Please design the earthed, flexible outer skin of a 15 kV cable elbow. Datum: where the socket axis (−Y) crosses the cable axis (+X).

Insulation bonds inside. It has a flat top at y = 23 and a radius of 24 there, growing to 31.3 at y = −64 and straight from there to the open end, y = −108.5. On the cable leg its radius is 20.3, open at x = 93. A 45.8 mm elastic collar grips that leg's last 10 mm.

At x = 53 a 26 mm insulated boss rises to y = 38.5. An elastic cap snaps on round it: bore 32.4 mm, with a 27.2 mm rib at y = 32 to 33.5.

A steel pulling ring, 8 mm thick, has its opening centred at y = 46.5 and its top at 61.5. Its 46 × 44 mm feet lie at y = 24.5 to 26.5. Hooks need 14 mm clear and pull with 2,224 N. Cabinets flood. 100,000 a year.

The skin must conduct, stretch and bond to rubber insulation, so it is carbon-loaded EPDM, injected round the steel ring. Both legs are open-ended and draw their cores straight.

The wall is 3.2 mm. The crown is 5.5 mm thick, because it has to bury the ring's feet, with 1.5 mm of rubber under them and 2 mm over. The eye is 10 mm thick and covers the 8 mm ring by at least 0.7 mm, except on a narrow step round the hole, where the mould shuts on the steel. Rubber runs between the ring's leaves up to the 14 mm opening.

The cable leg is 47 mm across, so the 45.8 mm collar is stretched onto it. Round the boss, a 32.4 mm bead holds the cap behind it. The groove's floor is 28.4 mm across, so the cap's rib presses on it by 0.6 mm a side. That leaves only 1.2 mm of skin there, backed by the insulation. A 1.5 mm notch in the bead lets trapped air out as the cap goes on. The skin also carries a grip bar, a button and a rib.

CAD program (FreeCAD, mm):

```python
"""Shield. The earthed skin."""

import FreeCAD as App
import Part
from FreeCAD import Vector
from math import cos, radians, sin, tan

WALL = 3.2  # of the conductive skin
TOP_Y, TOP_R = 28.5, 27
CROWN = 5.5  # the skin's top, which holds the eye ring's feet
KNEE_Y, KNEE_BLEND, LEG_R = -52, 250, 34.5
RIB_Y, RIB_W, RIB_R = -63, 7, 37
LEG_BLEND = 3.5
BUTTON_X, BUTTON_R, BUTTON_T, BUTTON_NECK_R, BUTTON_NECK_L = -39, 10, 5.5, 6, 3
BAR_Y, BAR_W, BAR_T, BAR_BLEND = 37, 51, 13, 1.5
EYE_Y, EYE_FOOT_W, EYE_TOP_W, EYE_T = 62.5, 32, 25, 10
HOOK_Y, HOOK_W, HOOK_H = 46.5, 14, 14
HOOK_LAND = 0.7  # a step round the hole, where the mould shuts on the ring
POST_PLAY = 0.2  # the ring's hole is this much larger a side, to slip over the mould's post
RING_T, RING_BEND, RING_COVER, RING_SHOULDER_Y = 2, 2, 1, 34
RING_LEAN = 3.5  # its leaves lean together, so that their heels prop each other
FOOT_Y, FOOT_W, FOOT_Z, FOOT_R = 24.5, 46, 22, 17
FOOT_HOLE, FOOT_HOLE_X, FOOT_HOLE_Z = 5, 7, 12
CUFF_Y = -108.5
ARM_R = 23.5
ARM_X = 93  # the shield ends under the collar
TEST_X, TEST_Y, TEST_R, TEST_BLEND = 53, 29, 18, 0.8
SPIGOT_Y, SPIGOT_R, BOSS_R, SNAP_Y, SNAP_R = 38.5, 16.2, 13, 33.5, 14.2
SNAP_FLANK, VENT_W = 0.5, 1.5
RING_Z, LEAN = RING_BEND + RING_T, radians(RING_LEAN)
FOLD_Y = EYE_Y - RING_COVER - RING_Z
LEAF_L = (FOLD_Y - FOOT_Y - RING_Z - (RING_Z + RING_BEND) * sin(LEAN)) / cos(LEAN)  # between fold and heel
FROM_HOOK = Vector(0, -HOOK_Y, 0)  # the shield has its origin in the hook's hole

ORIGIN, X, Y = Vector(0, 0, 0), Vector(1, 0, 0), Vector(0, 1, 0)


def both_sides(*corners):
    return [*corners, *[(-x, *rest) for x, *rest in reversed(corners)]]


def hook_corners(margin=0):
    x, y = HOOK_W / 2 + margin, HOOK_H / 2 + margin
    return both_sides((x, HOOK_Y - y, 2 + margin), (x, HOOK_Y + y, 6.5 + margin))


LEAF_EDGE = [(FOOT_W / 2, RING_SHOULDER_Y, 2.5), (EYE_FOOT_W / 2, RING_SHOULDER_Y, 2.5),
             (EYE_TOP_W / 2 - RING_COVER, FOLD_Y)]


def line(start, end):
    return Part.LineSegment(start, end).toShape()


def arc(start, middle, end):
    return Part.Arc(start, middle, end).toShape()


def outline(*corners):
    """A face in XY through corners (x, y) or (x, y, fillet radius)."""
    points = [Vector(c[0], c[1], 0) for c in corners]
    bends = []
    for i, corner in enumerate(corners):
        here = points[i]
        if len(corner) == 2:
            bends.append([here])
            continue
        radius = corner[2]
        back = (points[i - 1] - here).normalize()
        ahead = (points[(i + 1) % len(points)] - here).normalize()
        half = back.getAngle(ahead) / 2
        reach = radius / tan(half)
        inward = (back + ahead).normalize()
        bends.append([here + back * reach, here + inward * (radius / sin(half) - radius), here + ahead * reach])
    edges = []
    for bend, following in zip(bends, bends[1:] + bends[:1]):
        if len(bend) == 3:
            edges.append(arc(*bend))
        edges.append(line(bend[-1], following[0]))
    return Part.Face(Part.Wire(edges))


def extrude_both(face, amount):
    """Extrude a face in XY by the amount each way."""
    return face.translated(Vector(0, 0, -amount)).extrude(Vector(0, 0, 2 * amount))


def slab(face, thickness, radius=1.2):
    """A plate about the XY plane, with rounded edges."""
    plate = extrude_both(face, thickness / 2)
    return plate.makeFillet(radius, [e for e in plate.Edges if abs(e.CenterOfMass.z) > thickness / 4])


def socket_leg(inset):
    return outline((0, CUFF_Y), (inset - LEG_R, CUFF_Y), (inset - LEG_R, KNEE_Y, KNEE_BLEND),
                   (inset - TOP_R, TOP_Y - inset, 0.8), (0, TOP_Y - inset)).revolve(ORIGIN, Y, 360)


def elbow(inset):
    """The two blended legs, inset from the shield's outside."""
    arm = outline((0, 0), (ARM_X, 0), (ARM_X, ARM_R - inset), (0, ARM_R - inset)).revolve(ORIGIN, X, 360)
    legs = socket_leg(inset).fuse(arm).removeSplitter()
    return legs.makeFillet(LEG_BLEND, [e for e in legs.Edges if isinstance(e.Curve, Part.BSplineCurve)])


def shield_room():
    """The inside of the shield, up to its crown."""
    crown = Part.makeBox(2 * LEG_R, CROWN, 2 * LEG_R, Vector(-LEG_R, TOP_Y - CROWN, -LEG_R))
    return elbow(WALL).cut(crown)


def test_boss():
    return Part.makeCylinder(BOSS_R, SPIGOT_Y, Vector(TEST_X, 0, 0), Y)


def shield_body():
    """The outside of the shield."""
    head_x = BUTTON_X + BUTTON_T
    body = elbow(0)
    rib = outline((1 - LEG_R, RIB_Y - RIB_W / 2), (-RIB_R, RIB_Y - RIB_W / 4, 2),
                  (-RIB_R, RIB_Y + RIB_W / 4, 2), (1 - LEG_R, RIB_Y + RIB_W / 2)).revolve(ORIGIN, Y, 360)
    button = outline((BUTTON_X, 0), (BUTTON_X, BUTTON_R, 2.7), (head_x, BUTTON_R, 2.5), (head_x, BUTTON_NECK_R, 1),
                     (head_x + BUTTON_NECK_L, BUTTON_NECK_R, 2), (-TOP_R, BUTTON_R),
                     (-TOP_R, 0)).revolve(ORIGIN, X, 360)
    # Grip bar and pulling eye
    bar = slab(outline(*both_sides((BAR_W / 2 + 0.5, TOP_Y - 2), (BAR_W / 2, BAR_Y, 2))), BAR_T)
    root = outline(*both_sides((BAR_T, TOP_Y - 1), (BAR_T, TOP_Y), (BAR_T / 2, TOP_Y, BAR_BLEND), (BAR_T / 2, TOP_Y + 2)))
    root = extrude_both(root, BAR_W / 2 - 1).rotated(ORIGIN, Y, 90)
    eye = outline(*both_sides((EYE_FOOT_W / 2 + 3, BAR_Y - 2), (EYE_FOOT_W / 2, BAR_Y + 1, 3), (EYE_TOP_W / 2, EYE_Y, 2)))
    eye = slab(eye.cut(outline(*hook_corners(HOOK_LAND))).Faces[0], EYE_T, 0.9)
    # Test collar with the cap's groove
    collar = outline((0, 0), (TEST_R, 0), (TEST_R, TEST_Y, 0.6), (SNAP_R, TEST_Y), (SNAP_R, SNAP_Y),
                     (SPIGOT_R, SNAP_Y + SNAP_FLANK, 0.5), (SPIGOT_R, SPIGOT_Y, 1.5), (0, SPIGOT_Y))
    collar = collar.revolve(ORIGIN, Y, 360).translated(Vector(TEST_X, 0, 0))
    for part in (rib, button, bar, root, eye, collar):
        body = body.fuse(part).removeSplitter()
    # The collar's foot on the arm
    body = body.makeFillet(TEST_BLEND, [e for e in body.Edges if isinstance(e.Curve, Part.BSplineCurve)
                                        and e.CenterOfMass.x > TEST_X - TEST_R])
    # A notch lets the air out from under the cap until its rib drops into the groove
    return body.cut(Part.makeBox(VENT_W, SPIGOT_Y - SNAP_Y, WALL, Vector(TEST_X - VENT_W / 2, SNAP_Y, SNAP_R + 0.3)))


def eye_web():
    """Between the ring's leaves the rubber reaches right up to the hook's hole."""
    web = extrude_both(outline(*hook_corners(2 * HOOK_LAND)).cut(outline(*hook_corners())).Faces[0], RING_Z)
    leaves = outline(*both_sides((RING_Z - LEAF_L * tan(LEAN), FOLD_Y - LEAF_L), (RING_Z, FOLD_Y)))
    return web.common(extrude_both(leaves, HOOK_W).rotated(ORIGIN, Y, 90))


def ring_strip():
    """The folded strip's section, in XY."""
    heel_x = (RING_Z + RING_BEND) * cos(LEAN) - LEAF_L * sin(LEAN)
    heel_y = FOOT_Y + RING_Z
    half_turn = radians(45 - RING_LEAN / 2)
    edges = [line(Vector(x, FOOT_Y, 0), Vector(x, FOOT_Y + RING_T, 0)) for x in (-FOOT_Z, FOOT_Z)]
    for fold_r in (RING_BEND, RING_Z):
        heel_r = RING_Z + RING_BEND - fold_r
        fold_x, fold_y = fold_r * cos(LEAN), FOLD_Y - fold_r * sin(LEAN)
        edges.append(arc(Vector(-fold_x, fold_y, 0), Vector(0, FOLD_Y + fold_r, 0), Vector(fold_x, fold_y, 0)))
        for side in (1, -1):
            heel = [Vector(side * (heel_x - heel_r * cos(LEAN)), heel_y + heel_r * sin(LEAN), 0),
                    Vector(side * (heel_x - heel_r * cos(half_turn)), heel_y - heel_r * sin(half_turn), 0),
                    Vector(side * heel_x, heel_y - heel_r, 0)]
            edges += [line(Vector(side * fold_x, fold_y, 0), heel[0]), arc(*heel),
                      line(heel[2], Vector(side * FOOT_Z, heel_y - heel_r, 0))]
    return Part.Face(Part.Wire(Part.sortEdges(edges)[0]))


def make_eye_ring():
    """One strip, folded double over the hook. Its two feet spread the pull over the whole crown, and rubber keys through them."""
    ring = extrude_both(ring_strip(), FOOT_W / 2).rotated(ORIGIN, Y, 90)
    ring = ring.makeFillet(FOOT_R, [e for e in ring.Edges
                                    if abs(e.CenterOfMass.z) > FOOT_Z - 1 and e.Length < RING_T + 0.1])
    leaf = outline(*both_sides((FOOT_W / 2, FOOT_Y), *LEAF_EDGE, (LEAF_EDGE[-1][0], EYE_Y)))
    ring = ring.common(extrude_both(leaf.cut(outline(*hook_corners(POST_PLAY))).Faces[0], TOP_R))
    for x in (-FOOT_HOLE_X, FOOT_HOLE_X):
        for z in (-FOOT_HOLE_Z, FOOT_HOLE_Z):
            ring = ring.cut(Part.makeCylinder(FOOT_HOLE / 2, HOOK_Y, Vector(x, 0, z), Y))
    return ring


shield = shield_body().fuse(eye_web()).removeSplitter()
for room in (shield_room(), test_boss(), make_eye_ring()):
    shield = shield.cut(room)

result = shield.removeSplitter().translated(FROM_HOOK)
Part.show(result)
```
